- Left cheek of the mast that guides a robot's pull-out push handle. Its inner face is 60 mm left of the centre line.
- Datum: shelf top at the front foot thread; y rearward, z up. M4 threads at y = 0 and 84, 18 mm outboard of the inner face.
- The handle slides upward and rearward, 37 degrees from vertical.
- Two guides, centred at (28, 192) and (97, 283), each take 3.5 mm screws 17 mm either side of the slide line.
- Slide stop: M4 thread at (40, 207). Cross-bridge: M4 screws at y = ±15, z = 309.
- Lock: a 3 mm plate square to the slide line, 33 mm below the upper guide's centre. Its two 10 mm tabs, 127 mm apart, move 4 mm forward against a 6 × 16 mm spring.
- Loudspeaker: 48 mm opening at (122, 200), M3 threads 42 mm square. A 10 mm cord grip at (120, 254).
- A lean on the raised handle puts 100 N on this side, at y = 295.
- 2,000 a year.

Guides, lock, stop and loudspeaker all need exact places on one face. A laser cuts the openings for guides, lock and loudspeaker together from DC01 steel; only the threaded places are drilled later. One fold makes the foot; zinc plating follows.

The lean sets the thickness. About the rear foot screw it gives 100 × (295 − 84) = 21,100 N mm, so the front screw pulls with 21,100 / 84 = 251 N. It acts 15 mm from the plate: spread over some 30 mm of a 3.04 mm foot, that is about 80 MPa.

The lock slides in two slits with 0.25 mm on each face. Guided at both ends, it cannot cock, and the slits' ends stop its travel. The front slit widens into a pocket for the spring, with a small tongue that keeps it in place.

The slide stop has a clinch nut; the loudspeaker's threads are tapped in the sheet. The outline leans back with the slide, and a large window below saves weight.

CAD program (CadQuery, mm):

```python
"""Left mast plate. x = 0 is the robot's centre line, and x points left; y = 0 is at the front foot thread; z = 0 lies 388 mm below the shelf top."""

import math
import cadquery as cq

TILT = 37
SIDES = (1, -1)
HANDLE_AT = (0, 124, 707)
CORD_AT = (36, -54)
CORD_GRIP = 10
GUIDE_AT = (-45, -159)
GUIDE_SCREW = 17
MAST_X = 60
STOP_AT = -140
LOCK_AT = -78
LOCK_TRAVEL = 4
LOCK_TABS = ((-26, -16), (101, 111))
LOCK_SPRING = (6, 16)
LOCK_PEG = 3.2
SPEAKER_AT, SPEAKER_CUT, SPEAKER_PITCH = (122, 588), 48, 42
MAST_FOOT = (-12, 96)
MAST_SCREWS = [(78, 0), (78, 84)]
BRIDGE_SCREWS = [(-15, 697), (15, 697)]
PLATE_T = 3.04  # sheet thickness
SHELF_TOP = 388
CLINCH = {3: (4.2, 6.3, 1.5), 4: (5.4, 7.9, 2)}  # self-clinching nuts: hole, across, high


def rounded(points):
    """A closed outline through (u, v) or (u, v, corner radius)."""
    outline = cq.Sketch().polygon([p[:2] for p in points + points[:1]])
    for p in points:
        if len(p) > 2:
            outline = outline.vertices(cq.selectors.NearestToPointSelector((*p[:2], 0))).fillet(p[2]).reset()
    return outline


GUIDE_SPOTS = [(s * GUIDE_SCREW, h) for h in GUIDE_AT for s in SIDES]
SPRING_SPAN = LOCK_TABS[0][0] - LOCK_SPRING[1], LOCK_TABS[0][0]

# Sketch planes on the plate: u and v are y and z, or run along and square to the tilted handle
upright = cq.Workplane("YZ", origin=(MAST_X, 0, 0))
tilt = math.radians(TILT)
on_mast = cq.Workplane(cq.Plane((MAST_X, *HANDLE_AT[1:]), (0, math.cos(tilt), -math.sin(tilt)), (1, 0, 0)))

z, (y0, y1), slit, half = SHELF_TOP + 2 * PLATE_T, MAST_FOOT, PLATE_T / 2 + 0.25, LOCK_SPRING[0] / 2 + 0.25

# The upright sheet
side = rounded([(y0, z), (y1, z), (y1, 520, 20), (150, 552, 10), (174, 564, 6), (174, 588, 8), (152, 624, 10), (123, 661, 8), (81, 693, 8), (26, 708, 6),
                (-24, 708, 6), (-24, 688, 10), (5, 604, 20), (y0, 520, 30)])
plate = upright.placeSketch(side).extrude(PLATE_T)

# Lock windows
(v0, v1), (w0, w1), (s0, _) = *LOCK_TABS, SPRING_SPAN
front = [(s0, half), (v0, half), (v0, slit), (v1, slit)]
front = front + [(v, -h) for v, h in front[::-1]] + [(s0 + v, s * LOCK_PEG / 2) for v, s in ((0, -1), (3, -1), (3, 1), (0, 1))]  # a tongue holds the spring's end
rear = [(w0 - LOCK_TRAVEL, slit), (w1, slit), (w1, -slit), (w0 - LOCK_TRAVEL, -slit)]
for points in (front, rear):
    plate = plate.copyWorkplane(on_mast).polyline([(v, LOCK_AT + h) for v, h in points]).close().cutThruAll()

# Guide screws, cord grip and the stop's clinch nut
plate = (
    plate.copyWorkplane(on_mast)
    .pushPoints(GUIDE_SPOTS).circle(4 / 2).cutThruAll()
    .copyWorkplane(on_mast)
    .pushPoints([CORD_AT]).circle(CORD_GRIP / 2).cutThruAll()
    .copyWorkplane(on_mast)
    .pushPoints([(0, STOP_AT)]).circle(CLINCH[4][0] / 2).cutThruAll()
)

# Bridge screws, speaker and its tapped holes
plate = (
    plate.copyWorkplane(upright)
    .pushPoints(BRIDGE_SCREWS).circle(4.5 / 2).cutThruAll()
    .copyWorkplane(upright)
    .pushPoints([SPEAKER_AT]).circle(SPEAKER_CUT / 2).cutThruAll()
    .copyWorkplane(upright)
    .center(*SPEAKER_AT).rarray(SPEAKER_PITCH, SPEAKER_PITCH, 2, 2).circle(3 / 2).cutThruAll()
)

# Large opening
opening = (
    cq.Workplane("YZ", origin=(MAST_X, (y0 + y1) / 2 + 2, 470))
    .rect(56, 110)
    .extrude(PLATE_T)
    .edges("|X")
    .fillet(16)
)
plate = plate.cut(opening)

# Foot flange, bent to an inner radius of the sheet thickness
bend_x = MAST_X + 2 * PLATE_T
c = math.sqrt(0.5)
foot = (
    cq.Workplane("XZ", origin=(0, y0, 0))
    .moveTo(MAST_X, z)
    .threePointArc((bend_x - 2 * PLATE_T * c, z - 2 * PLATE_T * c), (bend_x, SHELF_TOP))
    .lineTo(bend_x + 20, SHELF_TOP)
    .lineTo(bend_x + 20, SHELF_TOP + PLATE_T)
    .lineTo(bend_x, SHELF_TOP + PLATE_T)
    .threePointArc((bend_x - PLATE_T * c, z - PLATE_T * c), (MAST_X + PLATE_T, z))
    .close()
    .extrude(-(y1 - y0))
    .edges("|Z and >X")
    .fillet(3)
)
screws = cq.Workplane("XY", origin=(0, 0, SHELF_TOP - 1)).pushPoints(MAST_SCREWS).circle(4.5 / 2).extrude(PLATE_T + 2)
foot = foot.cut(screws)

result = plate.union(foot)
```
